A wafer-frame cassette needs a roof that keeps dust off 300 mm wafers, centred 195 mm behind its front, and lets the operator see the top frame. In mm from the cassette's centre line (x), its front (y) and the roof's underside (z), it rests on ledges from x ±182.2 outward, in grooves 10.5 high that end at x ±193.7, the right one beginning only at y 95; a rear wall stands at y 387, with a lip at z 6. Four fixed M3 screw tips end at z 2.5, at x −190.2, y 20 and 377, and x 190.2, y 105 and 377, and should hold the roof in place. A latch arm sweeps 49.5 round x 194.2, y 38, between z 0 and 7. It slides in from the rear, is wiped with water, and sees 15 to 60 °C; 600 a year.

The operator has to see through it, so it is smoked clear acrylic, routed from 5 mm sheet with polished edges. The sheet must be an antistatic grade: plain acrylic charges when it is wiped, which draws dust over the wafers and can harm their chips.

Acrylic outgrows an aluminium rack by 386 × 40 × 0.000047 = 0.7 mm between 20 and 60 °C. At 386 mm wide it has 0.7 mm a side, and at 385.5 mm long it ends 1.5 mm before the rear wall. The screw tips must not clamp it. They stand in pockets 3 mm deep, 0.5 mm off the floors. The pockets are 4.2 mm wide and open to the edge, so the sheet can move 0.6 mm round each tip.

The front right corner is cut away from x 141 outward and back to y 95, where the groove begins. The latch arm reaches in to x 144.7 and clears it by 3.7 mm. The notch's inner corner lies about 175 mm from the wafer's centre, so the wafer stays covered. That corner has a 5 mm radius for the cutter.

CAD program (CadQuery, mm):

```python
"""Top cover."""

import cadquery as cq

WIDTH = 394.4  # over the rack's two side plates, which hold the grooves
EDGE_X = 7  # line of the screws, in from a side plate's outer face
NOSE_L = 95  # low front part of the right plate
COVER_W, COVER_L, COVER_T, COVER_NOTCH_X, COVER_R, COVER_NOTCH_R = 386, 385.5, 5, 141, 2, 5
PEG_LEFT_Y, PEG_RIGHT_Y, PEG_REAR_Y = 20, 105, 377  # screws that seat in the plates; their tips stand in pockets of the cover
POCKET_W = 4.2
POCKET_D = 3
EDGE_LINE = WIDTH / 2 - EDGE_X
PEGS = [(-EDGE_LINE, PEG_LEFT_Y), (-EDGE_LINE, PEG_REAR_Y), (EDGE_LINE, PEG_RIGHT_Y), (EDGE_LINE, PEG_REAR_Y)]

# room for the latch's upper arm
notch = (
    cq.Workplane("XY", origin=(COVER_NOTCH_X, -NOSE_L, 0))
    .box(COVER_W, 2 * NOSE_L, COVER_T, centered=False)
    .edges("|Z")
    .fillet(COVER_NOTCH_R)
)

# pockets for the screws' tips
pockets = (
    cq.Workplane("XY", origin=(0, 0, COVER_T))
    .pushPoints([(COVER_W / 2 if x > 0 else -COVER_W / 2, y) for x, y in PEGS])
    .slot2D(COVER_W - 2 * EDGE_LINE + POCKET_W, POCKET_W)
    .extrude(-POCKET_D)
)

cover = (
    cq.Workplane("XY")
    .box(COVER_W, COVER_L, COVER_T, centered=(True, False, False))
    .cut(notch)
    .edges(cq.selectors.NearestToPointSelector((COVER_NOTCH_X, 0, COVER_T / 2)))
    .fillet(COVER_R)
    .cut(pockets)
)

result = cover
```
